Body of a hydraulic knee damper. Datum: the lower pivot, with z up along the rod.

- Piston: 24 mm, its lower face travelling from z 97 down to 68.8. A spring under it needs a seat of 19.25 mm at z 59.5.
- Rod gland: M26 × 1, seating at z 124 and reaching 13 mm down, to z 111; the last 6.5 mm are a sealed 24.4 mm spigot.
- Lower cap: M24 × 1, entering from z 22. Above it a 22 mm aluminium reservoir piston slides up to z 55.5.
- Two 6 mm rotary valves, 21.5 mm behind the axis and 11 mm to each side, entering from a flat face at z 49 with 10 mm thrust bearings.
- On the same face: a valve plate that carries these bearings, on four M3 screws, 15.5 mm behind the axis and 17.3 mm to each side, and 28.2 mm behind and 5.9 mm to each side; under it a servo case on two more, 8 mm behind and 17.3 mm to each side.
- From the back: M4 screws for filling and bleeding, at z 88 and z 109, on 7 mm sealing rings.
- Two check valves and one relief valve, inserts of 5.5 × 7.3 mm, must join the circuit.
- Oil at up to 220 bar, every stride.
- Room: 52 mm wide, 36 mm behind the axis, 17 mm ahead.
- Quantity: 6,000 a year.

Cylinder and valves run parallel, so one constant section can hold them all. The body is sawn from an extruded 7075-T6 profile, 43 mm wide, with a round barrel in front and a valve block behind. The lower end is milled down to a 28 mm barrel round the reservoir.

The barrel is 30 mm outside. Over the gland's 24.4 mm seat that leaves 2.8 mm, and 220 bar stresses it to 22 × (15² + 12.2²) / (15² − 12.2²) = 108 MPa, well under the alloy's yield of about 500.

But this stress comes back with every stride, so fatigue decides. It swings by 54 MPa about a mean of 54. Bare 6061-T6 bears a swing of about 97 MPa, and hard anodising can take half of that: 54 / 48 + 54 / 310 = 1.3, where 1 is the limit. A barrel of that alloy could crack in use. Hence the 7075-T6, which even with half of its 159 MPa comes to 54 / 80 + 54 / 570 = 0.77 in the same section.

Three upright galleries and four cross drillings make most of the oil ways; plugs shut the mouths that the valves don't fill. The check and relief valves sit in stepped holes from the flanks, each against a shoulder. Each valve has ports on two opposite sides, so pressure doesn't push its spool sideways.

The cylinder is honed. Cylinder and reservoir are hard anodised, since bare aluminium would gall against the reservoir piston. Cones lead the O-rings past the threads.

The model, in CadQuery:

```python
"""Damper body, from an extruded 7075-T6 profile."""

import math
import cadquery as cq

BLOCK = [(-3, 14.7), (-4, 21.5), (-27, 21.5), (-32, 8)]  # corners of the valve block's left half
BLOCK_HALF, FLUTE_DEPTH = BLOCK[1][1], 1.3  # a flute runs down each side of its back
WAIST_X, WAIST_Y, WAIST_Z, WAIST_R = -14, 15.2, (59, 121), 6  # pockets in its flanks
BLOCK_BACK, BLOCK_BOTTOM, BLOCK_TOP, BLOCK_BEVEL, BLOCK_R = BLOCK[-1][0], 49, 124, 10, 1.5
BARREL_D, BARREL_LOW_D, BARREL_END = 30, 28, 22  # the barrel is slimmer round the reservoir
BORE_D, BORE_END, SPRING_SEAT_D, SPRING_SEAT = 24, 63.5, 19.25, 59.5
GLAND_BORE, BORE_STEP = 24.4, 107.2  # the bore is wider at the upper port, so that no seal touches its edge on the way in
GLAND_THREAD, CAP_THREAD, THREAD_L = 26, 24, 8  # both 1 mm pitch
RESERVOIR_D, RESERVOIR_TOP = 22, 55.5
VALVE_X, VALVE_Y, VALVE_D, VALVE_TOP = -21.5, 11, 6, 65
THRUST_D = 10
THRUST_H = 4
SPOOL_COLLAR_H = 1.5
GALLERY_D = 5
PORT_D = 4
CHECK_X = -20
CHECK_SEAT = 2.5
CHECK_D = 5.5
CHECK_PLUG_SEAT = 13.8
CHECK_PLUG_D = 6
RESERVOIR_PORT_Z, RETURN_Z, LOWER_PORT_Z, CHECK_Z, RELIEF_Z = 54.5, 61, 68, 78, 87  # heights of the cross drillings
FILL_Z, BLEED_Z, FILL_SEAT_D, FILL_SEAT_DEPTH = 88, 109, 8, 4
CASE_SCREW = (-8, 17.3)
PLATE_SCREWS = [(-15.5, 17.3), (-28.2, 5.9)]  # each spool thrusts on the valve plate between two screws
RING_LEAD = 0.5


def turned(profile):
    """A solid of revolution about z from its radii and heights."""
    return cq.Workplane("XZ").polyline(profile).close().revolve(360, (0, 0, 0), (0, 1, 0))


def drilling(at, along, *steps, point=118, lead=0):
    """The room that drills and taps clear from a point: (diameter, depth) for each, the last with its point. lead: chamfer at the mouth."""
    profile, depth = [(0, -1), (steps[0][0] / 2 + lead, -1), (steps[0][0] / 2 + lead, 0)], lead
    for d, end in steps:
        profile += [(d / 2, depth), (d / 2, end)]
        depth = end
    profile.append((0, depth + steps[-1][0] / 2 / math.tan(math.radians(point / 2))))
    place = cq.Location(cq.Plane(origin=at, normal=along))
    return turned(list(dict.fromkeys(profile))).val().moved(place)


SIDES = 1, -1


def block_section():
    """The extruded section of the damper body."""
    right = [(x, -y) for x, y in BLOCK]
    return (
        cq.Workplane("XY", origin=(0, 0, BLOCK_BOTTOM))
        .moveTo(*BLOCK[0])
        .threePointArc((BARREL_D / 2, 0), right[0])
        .lineTo(*right[1])
        .lineTo(*right[2])
        .sagittaArc(right[3], -FLUTE_DEPTH)
        .lineTo(*BLOCK[3])
        .sagittaArc(BLOCK[2], -FLUTE_DEPTH)
        .lineTo(*BLOCK[1])
        .close()
    )


def cross_drillings():
    """The oil ways across the block: mouth, direction and depth."""
    radial, reach = cq.Vector(-VALVE_X, VALVE_Y, 0).normalized(), -BLOCK_BACK
    return [((BLOCK_BACK, 0, RESERVOIR_PORT_Z), (1, 0, 0), reach - RESERVOIR_D / 2 + 1),  # return gallery to reservoir
            ((VALVE_X, BLOCK_HALF, RETURN_Z), (0, -1, 0), BLOCK_HALF + VALVE_Y + VALVE_D / 2 + 2),  # through both valves, which so have a port on either side
            (cq.Vector(0, 0, LOWER_PORT_Z) - radial * reach, radial, reach - BORE_D / 2 + 1),  # flexion gallery to the room under the piston
            ((VALVE_X, BLOCK_HALF, BLEED_Z), (0, -1, 0), BLOCK_HALF)]  # extension gallery to the room over the piston


CHECK_HOLES = [(1, CHECK_Z), (-1, CHECK_Z), (-1, RELIEF_Z)]
CHECK_STEPS = [(CHECK_PLUG_D, BLOCK_HALF - CHECK_PLUG_SEAT), (CHECK_D, BLOCK_HALF - CHECK_SEAT), (PORT_D, BLOCK_HALF)]
RING_LEADS = [(BLOCK_TOP - THREAD_L, -1, GLAND_THREAD - 1), (BARREL_END + THREAD_L + 1.5, 1, CAP_THREAD - 1)]
GALLERY_TOPS = {1: BLEED_Z + 1, 0: FILL_Z - 1.5, -1: RELIEF_Z + 1.5}  # extension on the left, return in the middle, flexion on the right
SPOOL_ROOM = THRUST_H + SPOOL_COLLAR_H + 0.3

up, down = (0, 0, 1), (0, 0, -1)

bevel = (
    cq.Workplane("XZ")
    .polyline([(BLOCK_BACK - 1, BLOCK_TOP - BLOCK_BEVEL - 1), (BLOCK_BACK + BLOCK_BEVEL + 1, BLOCK_TOP + 1), (BLOCK_BACK - 1, BLOCK_TOP + 1)])
    .close()
    .extrude(30, both=True)
)
waist = (
    cq.Workplane("YZ", origin=(WAIST_X, 0, 0))
    .pushPoints([(side * (WAIST_Y + 2 * WAIST_R), sum(WAIST_Z) / 2) for side in SIDES])
    .rect(4 * WAIST_R, WAIST_Z[1] - WAIST_Z[0])
    .extrude(BARREL_D)
    .edges("|X")
    .fillet(WAIST_R)
)
barrel = cq.Workplane("XY", origin=(0, 0, BARREL_END)).circle(BARREL_LOW_D / 2).extrude(BLOCK_BOTTOM - BARREL_END)
body = (
    block_section()
    .extrude(BLOCK_TOP - BLOCK_BOTTOM)
    .edges("|Z")
    .fillet(BLOCK_R)
    .cut(bevel)
    .cut(waist)
    .union(barrel)
)

holes = [drilling((0, 0, BLOCK_TOP), down, (GLAND_THREAD, THREAD_L), (BORE_D, BLOCK_TOP - BORE_END), (SPRING_SEAT_D, BLOCK_TOP - SPRING_SEAT), point=180, lead=0.3),
         drilling((0, 0, BLOCK_TOP), down, (GLAND_BORE, BLOCK_TOP - BORE_STEP), point=60),
         drilling((0, 0, BARREL_END), up, (CAP_THREAD, THREAD_L + 1.5), (RESERVOIR_D, RESERVOIR_TOP - BARREL_END), point=180, lead=0.3),
         drilling((VALVE_X, 0, BLOCK_BOTTOM), up, (PORT_D, GALLERY_TOPS[0] - BLOCK_BOTTOM)),
         drilling((BLOCK_BACK, 0, FILL_Z), (1, 0, 0), (FILL_SEAT_D, FILL_SEAT_DEPTH), (4, VALVE_X - BLOCK_BACK)),
         drilling((BLOCK_BACK, 0, BLEED_Z), (1, 0, 0), (FILL_SEAT_D, FILL_SEAT_DEPTH), (4, VALVE_X - BLOCK_BACK), (3.3, -BLOCK_BACK - BORE_D / 2 + 1)),
         *(drilling(at, along, (PORT_D, depth)) for at, along, depth in cross_drillings()),
         *(drilling((0, 0, z - way), (0, 0, way), (d, 1), point=60) for z, way, d in RING_LEADS),
         *(drilling((CHECK_X, side * BLOCK_HALF, z), (0, -side, 0), step) for side, z in CHECK_HOLES for step in CHECK_STEPS)]
for side in SIDES:
    holes.append(drilling((VALVE_X, side * VALVE_Y, BLOCK_BOTTOM), up, (VALVE_D + 2 * RING_LEAD, SPOOL_ROOM), point=60))
    holes.append(drilling((VALVE_X, side * VALVE_Y, BLOCK_BOTTOM), up, (THRUST_D + 0.1, SPOOL_ROOM), (VALVE_D, VALVE_TOP + 0.5 - BLOCK_BOTTOM), (GALLERY_D, GALLERY_TOPS[side] - BLOCK_BOTTOM)))
    holes += [drilling((x, side * y, BLOCK_BOTTOM), up, (3, 6.5), (2.5, 8)) for x, y in (*PLATE_SCREWS, CASE_SCREW)]
for hole in holes:
    body = body.cut(hole)

result = body
```
